Upright inside a robot's side wall that holds the covers and a cable tray. Distances count inward from the side panel's inner face and up from the steel platform it stands on.

- Side panel: M5 screw 34 mm up. Its top flange, 2 mm thick, reaches 28 mm in, under the lid.
- Deck and lid: underside 182 mm up, M4 screws 110 mm (lid) and 140 mm (deck) in.
- Cable tray: 56 mm wide, underside 110 mm up, M4 screw 178 mm in.
- Keep free: a strip along the platform, 32 mm in and 16 mm up, where cover flanges pass.
- Cables and a spanner pass lengthways through the post's plane, and need about 100 x 100 mm.
- A fitter's knee on the deck: 1 kN.
- 800 a year.

One flat plate can hold the screws of panel, lid, deck and tray if they go into its edges. 10 mm S235 leaves 2.5 mm or more beside an M5 thread, and laser cutting gives every step at no extra cost.

The front edge starts 19 mm up, above a notch 34 mm deep for the flanges. The top edge drops 2 mm over the first 30 mm, so the panel's flange lies flush under the lid. An arm at 110 mm carries the tray; it is 40 mm deep at its root and 20 mm at its tip.

An opening of 112 x 132 mm lets cables and spanner through. The bar above it is 20 mm deep: 1000 x 112 / 4 / (10 x 20² / 6) = 42 MPa under a knee. The weakest place is the neck between notch and opening, 11 mm deep, which bears the front leg. With the knee over that leg, 24 mm out from the notch's inner end, it sees 1000 x 24 / (10 x 11² / 6) = 119 MPa, about half of S235's yield point. A 60 mm tab places the post in the platform. The threads are tapped from a jig after welding, so they line up with the covers.

The part in OpenSCAD (millimetres):

```openscad
// Panel post.

$fn = 96;

SIDE = 450;
SHEET = 2;
BEND_R = 2;
SEAM = 1;
PLATFORM = 195;
SILL_TOP = 208;
DECK_TOP = 380;
DECK_T = 3;
WALL_TOP = DECK_TOP - DECK_T;
PANEL_FLANGE = 30;
FOOT_FLANGE = 34;
PANEL_SCREW_Z = 229;
POST_T = 10;
SIDE_LID_SCREW_Y = 338;
DECK_SCREW_Y = 308;
TRAY_Y = 270;
TRAY_W = 56;
TRAY_Z = 305;
TAB_H = 3;
TAB_LEAD = 1;
TAB_LENGTH = 60;
TAB_SPOT = -90;
PITCH = [[4, 0.7], [5, 0.8]];  // thread diameter, pitch
PANEL_LOW = SILL_TOP + SEAM;
POST_NOTCH = FOOT_FLANGE;  // the covers' foot flanges pass under the posts

eps = 0.01;

wall = SIDE - SHEET;
top = WALL_TOP - PLATFORM;
step = TRAY_Z - PLATFORM;
back = TRAY_Y - 20 - wall;
riser = TRAY_Y + TRAY_W / 2 + 2 - wall;
sill = PANEL_LOW + BEND_R + SHEET + 1 - PLATFORM;


module window(x0, x1, y0, y1, r) {
    translate([x0 + r, y0 + r])
        offset(r = r)
            square([x1 - x0 - 2 * r, y1 - y0 - 2 * r]);
}

// A tab under the plate's foot, with a lead at its tip.
module tab(length) {
    polygon([
        [-length / 2, eps],
        [-length / 2, -(TAB_H - TAB_LEAD)],
        [-length / 2 + TAB_LEAD, -TAB_H],
        [length / 2 - TAB_LEAD, -TAB_H],
        [length / 2, -(TAB_H - TAB_LEAD)],
        [length / 2, eps]
    ]);
}

// Blind thread: the core hole runs three pitches deeper and ends in the drill's point.
module tapped(d, depth) {
    pitch = lookup(d, PITCH);
    core = d - pitch;
    floor_z = depth + 3 * pitch;
    rotate_extrude()
        polygon([
            [0, eps],
            [0, -floor_z - core / 2 / tan(59)],
            [core / 2, -floor_z],
            [core / 2, -depth],
            [d / 2, -depth],
            [d / 2, eps]
        ]);
}

// u runs outward to 0 at the wall.
module post_profile() {
    difference() {
        union() {
            polygon([
                // the outer edge, from the foot up to the deck
                [-POST_NOTCH, 0], [-POST_NOTCH, sill], [0, sill],
                [0, top - 5], [-3, top - SHEET],
                [-PANEL_FLANGE, top - SHEET], [-PANEL_FLANGE, top],
                // the inner edge, with the step that carries the tray
                [riser, top], [riser, step], [back, step],
                [back, step - 20], [riser, step - 40], [riser, 0]
            ]);
            translate([TAB_SPOT, 0])
                tab(TAB_LENGTH);
        }
        window(riser + 16, -20, 30, top - 20, 12);
    }
}

module panel_post() {
    difference() {
        linear_extrude(height = POST_T, center = true)
            post_profile();

        translate([0, PANEL_SCREW_Z - PLATFORM, 0])
            rotate([0, 90, 0])
                tapped(5, 12);

        for (p = [[SIDE_LID_SCREW_Y, top], [DECK_SCREW_Y, top], [TRAY_Y, step]])
            translate([p[0] - wall, p[1], 0])
                rotate([-90, 0, 0])
                    tapped(4, 10);
    }
}

panel_post();
```
